At heel strike this spring takes a prosthetic foot's whole load, 1,470 N each step and 2,940 N at most, acting upward 213 mm behind the toe tips. Measured from those tips and from the floor, its front lies under a flat face that starts at 100.5/14.2 mm and rises 12 degrees rearward, held there by two threaded sleeves, 8.8 mm in diameter, at 111 mm, 8 mm each side of the centreline; their 19 mm flanges bear on it from below, and are cut flat where they meet. Its rear end rests on a pocket floor at 213.5/5.6 mm that falls 6 degrees rearward; the pocket is 38.5 mm wide, ends 4 mm further back with rounded corners and has a 3.5 mm round along the foot of its walls, and a hard cap fills the room round the leaf and passes it the strike. The heel should give about 13 mm at 1,230 N, sweat gets in, and we need 1,000 a year.

Carbon and epoxy prepreg, cured in a matched tool, gives a thin leaf that bears this bending at every step.

The root stays flat against the face for 27.6 mm behind the sleeves before it arches away at 50 mm radius. The load acts 75 mm behind that point: 110 N m, so the sleeves hold 110 / 0.0276 = 4.0 kN. A root of 36 × 6.5 mm then has 1.5 × 4,000 / 234 = 26 MPa between its plies, against 40 allowed for repeated load, and at most 0.39% strain.

From the arch the leaf thins to 5.4 mm and then 3.5 mm at the heel. Over its last 31 mm it narrows to 30 mm, clear of the round along the foot of the pocket's walls. A 2.5 mm bevel at 45 degrees under the end lets the cap press on the leaf in compression.

The thickness has a price: at 1,230 N the leaf itself bends by only about 3 mm. Together with the bending of the spring that it hangs from, I estimate only 6.6 mm of give at the heel, half of what is asked. For 13 mm the leaf itself would have to bend by 9.4 mm. With a root of 4.5 mm, and thinned alike behind it, it would, but 2,940 N would then strain it by 0.39 × 2 × (6.5 / 4.5)² = 1.6%, and the laminate breaks at 1.2% in compression. So the leaf must stay as thick as it is, and a soft pad under the heel must add the missing 6.4 mm: 16 mm thick, if 1,230 N squeeze it by 40%. The pad lifts the heel, and the foot must be aligned anew with it.

The part in build123d (millimetres):

```python
"""Heel spring."""

from math import acos, cos, radians, sin, sqrt, tan
from build123d import *

SLOPE = 12                  # of the flat face over the leaf's root
MIDFOOT_AT = (100.5, 14.2)  # y, z of that face's front edge
LEAF_W = 36
CORNER_R = 2                # at the leaf's front corners, in plan
HEEL_T, HEEL_ARCH_R, HEEL_BACK_R = 6.5, 50, 60
FALL_AT, FALL_ANGLE = (175, 18.3), 14
FALL_T, FALL_TAPER, HEEL_BELLY_R = 5.4, 1, 70
HEEL_NOSE_R = 1.5   # the lower front edge is round up to the flanges, because the foot's taut sole, which runs under the leaf, rises toward it under load
HEEL_END_AT, HEEL_END_T, HEEL_END_ANGLE = (213.5, 5.6), 3.5, 6
HEEL_END_R, HEEL_CORNER_R = 45, 6
HEEL_OVER, HEEL_BEVEL = 3.2, 2.5                                 # it runs on so far behind HEEL_END_AT, and its 45 degree bevel takes the heel strike
HEEL_END_W, HEEL_TAPER_L = 30, 28                                # it narrows to clear the round along the foot of the pocket's walls
MID_X, MID_Y = 8, 11
SLEEVE_HOLE = 9
MIDFOOT = Location((0, *MIDFOOT_AT), (SLOPE, 0, 0))
HEEL_SEAT = Location((0, *HEEL_END_AT), (-HEEL_END_ANGLE, 0, 0))


def way(angle):
    return Vector(cos(radians(angle)), sin(radians(angle)))


def beside(line, distance):
    """The parallel, so far to the left."""
    return Vector(line[0]) + way(line[1] + 90) * distance, line[1]


def meet(a, b):
    across = way(b[1] + 90)
    return Vector(a[0]) + way(a[1]) * ((Vector(b[0]) - Vector(a[0])).dot(across) / way(a[1]).dot(across))


def corner(a, b, radius=0):
    point = meet(a, b)
    return point.X, point.Y, radius


def corners(*sides):
    """Corners (x, y, radius) of a closed outline, from its sides: (line, radius at its end)."""
    return [corner(a, b, r) for (a, r), (b, _) in zip(sides, sides[1:] + sides[:1])]


def both_sides(half):
    return half + [(-x, y, r) for x, y, r in reversed(half) if x]


def rounded(points):
    """For each corner (x, y, radius): the start, middle, end and centre of its arc."""
    arcs = []
    for k, (x, y, r) in enumerate(points):
        p = Vector(x, y)
        if not r:
            arcs.append((p, None, p, None))
            continue
        a, b = ((Vector(q[:2]) - p).normalized() for q in (points[k - 1], points[(k + 1) % len(points)]))
        half, inward = acos(a.dot(b)) / 2, (a + b).normalized()
        centre = p + inward * (r / sin(half))
        arcs.append((p + a * (r / tan(half)), centre - inward * r, p + b * (r / tan(half)), centre))
    return arcs


def path(points, close=False):
    """Lines and arcs through corners (x, y, radius)."""
    arcs, edges = rounded(points), []
    for (start, middle, end, _), following in zip(arcs, arcs[1:] + arcs[:close]):
        if middle is not None:
            edges.append(Edge.make_three_point_arc(start, middle, end))
        edges.append(Edge.make_line(end, following[0]))
    return edges


def outline(points, plane=Plane.XY):
    """The face inside corners (x, y, radius)."""
    area = sum(a[0] * b[1] - a[1] * b[0] for a, b in zip(points, points[1:] + points[:1]))
    return plane * Face(Wire(path(points if area > 0 else points[::-1], close=True)))


JOINT, JOINT_END = (MIDFOOT_AT, SLOPE), (MIDFOOT_AT, SLOPE + 90)
FALL = (FALL_AT, -FALL_ANGLE)
FALL_UNDER = (beside(FALL, -FALL_T)[0], FALL_TAPER - FALL_ANGLE)
HEEL_END = (HEEL_END_AT, -HEEL_END_ANGLE)
HEEL_STOCK = beside((HEEL_END_AT, 90 - HEEL_END_ANGLE), -HEEL_OVER - 1)
HEEL_PROFILE = corners(
    (JOINT_END, 0), (JOINT, HEEL_ARCH_R), (FALL, HEEL_BACK_R), (beside(HEEL_END, HEEL_END_T), 0), (HEEL_STOCK, 0),
    (HEEL_END, HEEL_BACK_R), (FALL_UNDER, HEEL_BELLY_R), (beside(JOINT, -HEEL_T), HEEL_NOSE_R))


def heel_plan(grow, width, radius, length=150, plane=Plane.XY, flare=0):
    """The heel spring's end in plan, or what is parallel to it, about the middle of its rear edge; toward the front it widens by flare a side."""
    y = sqrt((HEEL_END_R + grow) ** 2 - (width / 2) ** 2) - HEEL_END_R
    ends = [(-width / 2, y), (-width / 2 - flare, -length), (width / 2 + flare, -length), (width / 2, y)]
    face = Face(Wire([*Wire.make_polygon(ends, close=False).edges(), Edge.make_three_point_arc(ends[-1], (0, grow), ends[0])]))
    return plane * face.fillet_2d(radius, face.vertices().group_by(Axis.Y)[-1])


def heel_end(plane=Plane.XY):
    """The heel spring's tapered end, with its edges run on past the leaf's width."""
    end = HEEL_END_R - sqrt((HEEL_END_R + HEEL_OVER) ** 2 - (HEEL_END_W / 2) ** 2)
    return heel_plan(HEEL_OVER, HEEL_END_W, HEEL_CORNER_R, 150, plane, (LEAF_W - HEEL_END_W) / 2 * (150 - end) / (HEEL_TAPER_L - end))


def heel_ring(section):
    """A section (y, z), swept along the heel spring's rear edge."""
    axis = Axis((0, -HEEL_END_R, 0), (0, 0, 1))
    return Solid.revolve(outline([(*p, 0) for p in section], Plane.YZ).rotate(axis, -40), 80, axis)


bevel = HEEL_SEAT * heel_ring([(HEEL_OVER - HEEL_BEVEL - 1, -1), (HEEL_OVER + 1, -1), (HEEL_OVER + 1, HEEL_BEVEL + 1)])
with BuildPart() as leaf:
    extrude(outline(HEEL_PROFILE, Plane.YZ), LEAF_W / 2, both=True)
    extrude(heel_end(Plane(HEEL_SEAT)), 40, both=True, mode=Mode.INTERSECT)
    add(bevel, mode=Mode.SUBTRACT)
    extrude(outline(both_sides([(LEAF_W / 2, 150, 0), (LEAF_W / 2, 0, CORNER_R)]), Plane(MIDFOOT)), 40, both=True, mode=Mode.INTERSECT)
    with Locations(*[MIDFOOT * Pos(x, MID_Y, 0) for x in (MID_X, -MID_X)]):
        Hole(SLEEVE_HOLE / 2, HEEL_T + 1)

result = leaf.part
```
